A 300 W short-arc lamp gives about 200 W of heat at its anode. Your part takes that heat into an air stream, holds that end of the lamp and is its electrical terminal, at 21 A.

Datum is the lamp's axis and the sink's face toward the lamp's middle. The anode's contact band is 33 mm across and 13 long. The air duct is 88 mm wide; its roof is 44 mm above the axis. An insulating base lies 44 mm below, with M4 screws coming up 15 and 55 mm from the face. The cable ends in an M3 ring terminal, 7 mm across. A thermal switch with an M4 stud, tripping at 125 °C, goes on the far end.

Air flows along the axis at about 20 l/s and 30 °C. The lamp must come out for replacement. 250 a year.

Air along the axis suits a constant section, so the sink is a 70 mm length of 6063 extrusion, which conducts well and allows thin fins. It has 26 radial fins, 1.5 mm thick, inside an 84 mm square, so they fill the duct to within 2 mm.

That gives about 0.10 m². At 30 W/m²K, 200 W makes 200 / (0.10 x 30) = 67 K, so the sink should run near 97 °C, under the switch's 125. This has to be measured.

The ring round the lamp is slit on top, between two lugs. One M3 screw closes it on the band and also clamps the cable's terminal, and the fins are cut back there to make room. The seat is bored to 33 mm over 15 mm, because the extruded bore isn't accurate enough for good contact.

A foot, 8 mm wide, reaches down to the base and takes the M4 threads, with one for the switch in its end. The sink stays uncoated, since it carries current.

The part in build123d (millimetres):

```python
"""Lamp heat sink. On the anode, which gives two thirds of the heat and stays near earth: 0.10 m2, about 95 C at 20 l/s. The thermal cut-out is screwed into its end."""

import math
from functools import cache
from build123d import *

PITCH = {3: 0.5, 4: 0.7, 5: 0.8, 6: 1.0, 8: 1.25, 12: 1.75}
CORE = {3: 2.5, 4: 3.3, 5: 4.2, 6: 5.0, 8: 6.8, 12: 10.2}
CLEAR = {3: 3.4, 4: 4.5, 5: 5.5, 6: 6.6, 8: 9.0}
LAMP_D = 33
LAMP_SEAT = 15
CATHODE_L = 44
ANODE_L = 70
SINK_W, SINK_FOOT, SINK_RING, SINK_LUG, SINK_SLIT, SINK_STEP, SINK_SCREW, SINK_THREAD, CUT_OUT_DROP, CUT_OUT_THREAD = 84, 44, 21, 7.5, 5, 26, (32.5, 7.5), 12, 26, 7
FINS, FIN_T, FIN_PITCH, FIN_START = 13, 1.5, 11, -70  # on each side
SINK_FEET = {CATHODE_L: [20], -ANODE_L: [-15, -55]}
DOWN = Rot(180, 0, 0)
FRONT = Rot(90, 0, 0)
RIGHT = Rot(0, 90, 0)
HANGS = (Align.CENTER, Align.CENTER, Align.MAX)
CUT = Mode.SUBTRACT


def level(z):
    return Plane.XY.offset(z)


def discs(plane, d, points=((0, 0),)):
    with BuildSketch(plane) as sketch:
        with Locations(*points):
            Circle(d / 2)
    return sketch.sketch


def panes(plane, w, h, r=0, points=((0, 0),)):
    with BuildSketch(plane) as sketch:
        with Locations(*points):
            if not r:
                Rectangle(w, h)
            elif 2 * r < min(w, h):
                RectangleRounded(w, h, r)
            else:
                SlotOverall(max(w, h), min(w, h), rotation=90 * (h > w))
    return sketch.sketch


@cache
def tapped(d, depth):
    """A blind thread that runs down from z = 0, and the three pitches of core hole under it."""
    with BuildPart() as hole:
        Cylinder(d / 2, depth, align=HANGS)
        Cylinder(CORE[d] / 2, depth + 3 * PITCH[d], align=HANGS)
    return hole.part


def sink_section():
    """As extruded: radial fins that fill the air duct, round a ring with a forked lug on top and a foot."""
    with BuildSketch() as sketch:
        with PolarLocations(0, FINS, FIN_START, (FINS - 1) * FIN_PITCH, endpoint=True):
            Rectangle(SINK_W, FIN_T, align=(Align.MIN, Align.CENTER))
        mirror(about=Plane.YZ)
        Rectangle(2 * SINK_LUG, SINK_W, align=(Align.CENTER, Align.MIN))
        add(panes(Plane.XY, SINK_W, SINK_W, 6), mode=Mode.INTERSECT)
        Circle(SINK_RING)
        Rectangle(8, SINK_FOOT, align=(Align.CENTER, Align.MAX))
        add(panes(Plane.XY, SINK_SLIT + 1, SINK_W, 0, [(0, SINK_RING + SINK_W / 2)]), mode=CUT)
        Circle(LAMP_D / 2 - 0.4, mode=CUT)
    return sketch.sketch


def sink_step():
    """Room in the fins for the terminal and its screw."""
    return panes(level(0), SINK_W, SINK_W, 2.5, [(SINK_LUG + SINK_W / 2, SINK_STEP + SINK_W / 2)])


def sink_lug(length):
    return Pos(SINK_LUG, SINK_SCREW[0], math.copysign(SINK_SCREW[1], length)) * RIGHT


def sink_feet(length):
    return [Pos(0, -SINK_FOOT, z) * FRONT for z in SINK_FEET[length]]


def cut_out_seat():
    return Pos(0, -CUT_OUT_DROP, -ANODE_L) * DOWN


def heat_sink(length):
    """From the face at the lamp, z = 0, along the lamp's axis to z = length; y is up."""
    seat = math.copysign(LAMP_SEAT, length)
    with BuildPart() as part:
        extrude(sink_section(), length, dir=(0, 0, 1))
        extrude(discs(level(0), LAMP_D), seat, mode=CUT)
        extrude(sink_step(), seat, mode=CUT)
        extrude(panes(level(0), SINK_SLIT, SINK_W, 0, [(0, SINK_W / 2)]), length, mode=CUT)
        with Locations(sink_lug(length)):
            Cylinder(CLEAR[3] / 2, SINK_LUG, align=HANGS, mode=CUT)
            Cylinder(1.5, 2 * SINK_LUG, align=HANGS, mode=CUT)
        with Locations(*sink_feet(length)):
            add(tapped(4, SINK_THREAD), mode=CUT)
    return part.part


with BuildPart() as part:
    add(heat_sink(-ANODE_L))
    with Locations(cut_out_seat()):
        add(tapped(4, CUT_OUT_THREAD), mode=CUT)

result = part.part
```
